This piece joins an artificial hand to its wrist and carries the gearmotor. Positions are from the wrist axis at mid-width: x to the palm, y to the thumb, z up.

Below, it turns ±70° on a 4 mm axle outside two lugs, 31.6 mm over their faces, and is locked every 35° by a bolt 2.9 mm thick whose top edge stands at z −10.5. Released, the bolt leaves 13.35 mm of radius free. Above, frame and reducer seat at z 18.4. The reducer's axis is at (−7, −4), with a 12 mm pilot and three M2 screws on 9.5 mm radius; the frame has M2.5 threads at (9.6, −12.8), (9.6, 1.5) and (−3, 12.5). An 11.8 mm drum reaches up to z 16.6, and a gear housing seats at z 15.4, on M2 screws at (7, −8.3) and (−12, 7.5). Over the housing's gears this piece holds a 10 mm encoder board at (1.9, 4), glued in with its back at z 15.9; its cable's plug needs a 6 mm way up at (−10.5, 13). A 2 mm pin at (5.3, −23.5, 17.1), turned 17° from x, holds a cable pulley under 236 N; the drum's 0.8 mm cable reaches it through (3.4, −17.3, 13.1). The lock bears 5 N m. 100 a year.

The load path is short: hand to bridge, bridge to two cheeks, cheeks to axle and bolt. One milled piece of 7075-T6 keeps axle, notches and reducer pilot in line, and hard anodising protects the notches. The axle's bores, the pilot, the pulley pin's hole and the threads are masked: a 0.04 mm coat narrows a hole by as much, and the axle has only 0.03 mm of play.

- **Bridge:** 3 mm thick, the room between the housing's seat and the frame's. A 13.2 mm recess lets the drum's top into it.
- **Cheeks:** 2.5 mm thick and 32 mm apart inside, so each lug has 0.2 mm. Their 13 mm rim passes over the released bolt.
- **Notches:** five in each cheek, 3.05 mm wide. The bolt's 213 N acts 2.55 mm from the middle of the 3.4 mm neck between two notches and bends it with 213 × 2.55 / 4.7 = 116 MPa.
- **Horns:** beyond the last notches the rim rises to 14.6 mm, so even the released bolt stops the wrist.
- **Ear:** a lug beside the bridge holds the pulley's pin at its 17° angle.

A slot through each cheek removes metal where the stress is low.

The model, in CadQuery:

```python
"""Wrist yoke. Carries frame and reducer; its cheeks turn on the wrist axle, and both have the five notches of the lock.
The wrist axis lies at z 46.6 here, not at 0."""

import math
import cadquery as cq

WRIST_Z = 46.6
Y = cq.Vector(0, 1, 0)
Z = cq.Vector(0, 0, 1)
PITCH = {2: 0.4, 2.5: 0.45, 3: 0.5}
PRESS = -0.02
RUN = 0.03
CHEEK_IN, CHEEK_OUT, CHEEK_R, AXLE_D = 16, 18.5, 13, 4
WRIST_RANGE, WRIST_STEP = 70, 35
CHEEK_WINDOW, CHEEK_WINDOW_Z = (17, 6), 54
NOTCH_R, NOTCH_WIDTH, HORN_R = 10.5, 3.05, 14.6  # the lock's five notches in each cheek, and the horns that end the wrist's range
MOTOR_X = -7
MOTOR_Y = -4
BRIDGE_BOTTOM, BRIDGE_TOP = 62, 65
PILOT_D = 12
REDUCER_SCREW_R = 9.5
DRUM_Z = 59.7
DRUM_ROOM = (13.2, 63.4)  # in the yoke's bridge: diameter, top
MODULE = 0.3
PINION_TEETH = 18
WHEEL_TEETH = 62
GEAR_CENTRES, WHEEL_ANGLE = MODULE * (PINION_TEETH + WHEEL_TEETH) / 2, 42
HOUSING_SCREWS = [(7, -8.3), (-12, 7.5)]
FRAME_SCREWS = [(9.6, -12.8), (9.6, 1.5), (-3, 12.5)]
BRIDGE_WAY, BRIDGE_WAY_D = (-10.5, 13), 6  # the encoder cable's way, which its plug passes
ENCODER_D, ENCODER_SEAT, REDUCER_SCREW_ANGLES = 10, 0.5, (60, 180, 300)  # the encoder's board and its seat; the reducer's screws stand clear of it
CABLE_X = 6.5
PULLEY_WIDTH = 3
CORNER_R = 4
CORNER_YAW = 17
CORNER_STRAND_Y = -27.3
EAR_TOP = 66.6
IDLER_PIN = 2
LEAD_IN = 0.3


def polar(r, angle, centre=(0, 0)):
    return centre[0] + r * math.cos(math.radians(angle)), centre[1] + r * math.sin(math.radians(angle))


def toward(at, along):
    """A place whose z points along."""
    return cq.Plane(origin=at, normal=along).location


def spot(place, *point):
    return cq.Vector(*(place * cq.Location(cq.Vector(*point))).toTuple()[0])


def way(place, *direction):
    return spot(place, *direction) - spot(place, 0, 0, 0)


WHEEL_XY = polar(GEAR_CENTRES, WHEEL_ANGLE, (MOTOR_X, MOTOR_Y))
REDUCER_SCREWS = [polar(REDUCER_SCREW_R, WHEEL_ANGLE + angle) for angle in REDUCER_SCREW_ANGLES]  # about the motor's axis
CORNER = (
    cq.Location(cq.Vector(CABLE_X, CORNER_STRAND_Y, DRUM_Z + CORNER_R), cq.Vector(0, 0, 1), CORNER_YAW)
    * cq.Location(cq.Vector(0, CORNER_R, 0), cq.Vector(0, 1, 0), 90)
)


def pilot(d, depth, kind):
    """Diameter and depth of the drill that goes first."""
    if kind == "tap":
        return round(d - PITCH[d], 2), depth + 2 * PITCH[d]
    return (round(d - 0.2, 1), depth + 0.6) if kind == "ream" else (d, depth)


def bore(at, along, d, depth, kind="drill", sink=0):  # kind: drill, ream or tap; sink: countersink's diameter
    """The tool that cuts a hole, with its drill's point."""
    pilot_d, pilot_depth = pilot(d, depth, kind)
    mouth = [(sink / 2 + 0.01, -0.01), (d / 2, (sink - d) / 2)] if sink else [(d / 2, -0.01)]
    steps = [(d / 2, depth)]
    if kind != "drill":
        steps += [(pilot_d / 2, depth), (pilot_d / 2, pilot_depth)]
    tool = (
        cq.Workplane("XZ")
        .polyline([(0, -0.01), *mouth, *steps, (0, pilot_depth + 0.3 * pilot_d)])
        .close()
        .revolve(360, (0, 0, 0), (0, 1, 0))
    )
    return tool.val().moved(toward(at, along))


LOCK_ANGLES = range(-90 - WRIST_RANGE, -89 + WRIST_RANGE, WRIST_STEP)
YOKE_BRIDGE_HOLES = [
    *(bore(cq.Vector(MOTOR_X + x, MOTOR_Y + y, BRIDGE_BOTTOM), Z, 2.2, 4, sink=4.6) for x, y in REDUCER_SCREWS),
    *(bore(cq.Vector(*at, BRIDGE_BOTTOM), Z, 2.7, 4, sink=5.7) for at in FRAME_SCREWS),
    *(bore(cq.Vector(*at, BRIDGE_BOTTOM), Z, 2, 4, "tap") for at in HOUSING_SCREWS),
    bore(cq.Vector(*BRIDGE_WAY, BRIDGE_BOTTOM), Z, BRIDGE_WAY_D, 4),
]
YOKE_EAR_HOLE = bore(spot(CORNER, 0, 0, -PULLEY_WIDTH / 2), way(CORNER, 0, 0, -1), IDLER_PIN + PRESS, 6, "ream")
YOKE_CHEEK_HOLES = [
    bore(cq.Vector(0, -CHEEK_OUT, WRIST_Z), Y, AXLE_D + RUN, 2 * CHEEK_OUT + 0.5, "ream", AXLE_D + 2 * LEAD_IN),
    bore(cq.Vector(3.6, -CHEEK_OUT, DRUM_Z), Y, 3, 3),
]

bridge = (
    cq.Workplane("XY", origin=(0, 0, BRIDGE_BOTTOM))
    .polyline([(CHEEK_R, -CHEEK_OUT), (CHEEK_R, CHEEK_OUT), (-CHEEK_R, CHEEK_OUT), (-19.7, 2), (-19.7, -9), (-CHEEK_R, -CHEEK_OUT)])
    .close()
    .extrude(BRIDGE_TOP - BRIDGE_BOTTOM)
    .edges("|Z and <X").edges(">Y").fillet(12)
    .edges("|Z and <X").edges("<Y").fillet(8)
)

axis, horn_top = (0, WRIST_Z), math.degrees(math.acos(CHEEK_R / HORN_R))
rim = [polar(CHEEK_R, angle, axis) for angle in (LOCK_ANGLES[0], -90, LOCK_ANGLES[-1])]
horn = [polar(HORN_R, angle, axis) for angle in (LOCK_ANGLES[-1], 0, horn_top)]
other = [(-x, z) for x, z in horn]
cheek = (
    cq.Workplane("XZ", origin=(0, CHEEK_OUT, 0))
    .moveTo(*rim[0])
    .threePointArc(rim[1], rim[2])
    .lineTo(*horn[0])
    .threePointArc(horn[1], horn[2])
    .lineTo(CHEEK_R, BRIDGE_BOTTOM)
    .lineTo(-CHEEK_R, BRIDGE_BOTTOM)
    .lineTo(*other[2])
    .threePointArc(other[1], other[0])
    .close()
    .extrude(CHEEK_OUT - CHEEK_IN)
    .moveTo(0, CHEEK_WINDOW_Z)
    .slot2D(*CHEEK_WINDOW)
    .cutBlind(CHEEK_OUT - CHEEK_IN)
)
for angle in LOCK_ANGLES:
    cheek = (
        cheek.moveTo(*polar(CHEEK_R, angle, axis))
        .slot2D(2 * (CHEEK_R - NOTCH_R) + NOTCH_WIDTH, NOTCH_WIDTH, angle)
        .cutBlind(CHEEK_OUT - CHEEK_IN)
    )

face, back = ([spot(CORNER, 0, v, -PULLEY_WIDTH / 2 - depth).toTuple()[:2] for v in (-2.7, CORNER_R)] for depth in (0, 4.8))
# ear for the corner pulley
ear = (
    cq.Workplane("XY", origin=(0, 0, BRIDGE_BOTTOM))
    .polyline([face[0], face[1], (face[1][0] - 0.2, -CHEEK_OUT), (back[1][0] - 0.6, -CHEEK_OUT), back[0]])
    .close()
    .extrude(EAR_TOP - BRIDGE_BOTTOM)
    .edges("|Z and <Y")
    .fillet(1.5)
)

motor = cq.Workplane("XY", origin=(MOTOR_X, MOTOR_Y, BRIDGE_BOTTOM))
part = (
    bridge.union(cheek)
    .union(cheek.mirror("XZ"))
    .union(ear)
    .cut(motor.circle(PILOT_D / 2 + 0.02).extrude(BRIDGE_TOP - BRIDGE_BOTTOM + 1))
    .cut(motor.circle(DRUM_ROOM[0] / 2).extrude(DRUM_ROOM[1] - BRIDGE_BOTTOM))
    .cut(cq.Workplane("XY", origin=(*WHEEL_XY, BRIDGE_BOTTOM)).circle(ENCODER_D / 2 + 0.05).extrude(ENCODER_SEAT))
)
for tool in [*YOKE_BRIDGE_HOLES, YOKE_EAR_HOLE, *YOKE_CHEEK_HOLES]:
    part = part.cut(cq.Workplane(obj=tool))

result = part
```
